Eleven scoops ride on the rover's digging belt. Design the floor and the two ends of a scoop; a curved shell closes its back and forms the lip.

Datum is the scoop's screw line across the belt, which is 100 mm wide. The belt has M4 inserts there at ±12.5 and ±37.5 mm from its middle, and bends round pulleys of 48 mm radius. The mouth faces forward, 18 mm behind that line. The shell is 160 mm wide and 304 stainless. Seen from the side, its inner face is an arc of 52 mm radius about the floor's mouth edge. The arc rises 60° from the back of the floor, then runs straight to a lip 60 mm above that edge. Two 5 mm heel plates hang under the floor, 69 to 74 mm from the middle and 32 mm behind the screws.

A stone can load the lip with 280 N backward. Abrasive soil.

Floor and ends are one piece of 304, laser cut and bent up twice, so the corners that scrape through soil have no seams. It is as wide as the shell, 160 mm, and the ends' edges follow the shell's inner face, ready for welding. That width also puts floor over both heels, outside the belt.

A belt that bends round a pulley can only hold a stiff floor along one line. So the floor runs 27 mm forward of the mouth as a tab, with all four screws in one row where a driver reaches them. The tab narrows to the belt's 100 mm.

The stone's load sets the thickness. 280 N at the lip bends the tab with 16.5 N m. Through the four holes 95 mm of width remains, so 2.5 mm sheet sees about 166 MPa even if the heels carried nothing. 2 mm sheet would see 260 MPa, above the yield of 304.

The model, in CadQuery:

```python
"""Scoop tray. The scoop's floor with both its ends; the mouth lies at x = 0 and opens to +x."""

from math import cos, radians, sin, sqrt
import cadquery as cq

CLEAR = {3: 3.4, 4: 4.5, 5: 5.5, 6: 6.6, 8: 9}  # screw holes
BELT_W = 100
INSERTS_Y = (-37.5, -12.5, 12.5, 37.5)  # the four inserts in a tooth of that belt
SCOOP_R = 52
SCOOP_Y = 80
TRAY_T = 2.5
SCOOP_TAB = 27
SCOOP_SCREW = 18
LIP_FLARE = 30  # the lip leans out so far, and lets the soil go as the scoop comes over the head
LIP_H = SCOOP_R / cos(radians(LIP_FLARE))

back = 0.25 - SCOOP_R

# the room between the ends, with the inside of both bends
inside = (
    cq.Workplane("XY", origin=(0, 0, TRAY_T))
    .box(3 * SCOOP_R, 2 * (SCOOP_Y - TRAY_T), 2 * SCOOP_R, centered=(True, True, False))
    .edges("|X and <Z")
    .fillet(TRAY_T)
)

tab = (
    cq.Workplane("XY")
    .polyline([(0, 10 - SCOOP_Y), (SCOOP_TAB, -BELT_W / 2), (SCOOP_TAB, BELT_W / 2), (0, SCOOP_Y - 10)])
    .close()
    .pushPoints([(SCOOP_SCREW, y) for y in INSERTS_Y])
    .circle(CLEAR[4] / 2)
    .extrude(TRAY_T)
)

result = (
    cq.Workplane("XZ")
    .lineTo(back, 0)
    .lineTo(back, sqrt(SCOOP_R**2 - back**2))
    .threePointArc(
        (SCOOP_R * cos(radians(150)), SCOOP_R * sin(radians(150))),
        (-SCOOP_R * sin(radians(LIP_FLARE)), SCOOP_R * cos(radians(LIP_FLARE))),
    )
    .lineTo(0, LIP_H)
    .close()
    .extrude(SCOOP_Y, both=True)
    .edges("|X and <Z")
    .fillet(2 * TRAY_T)
    .cut(inside)
    .union(tab)
)
```
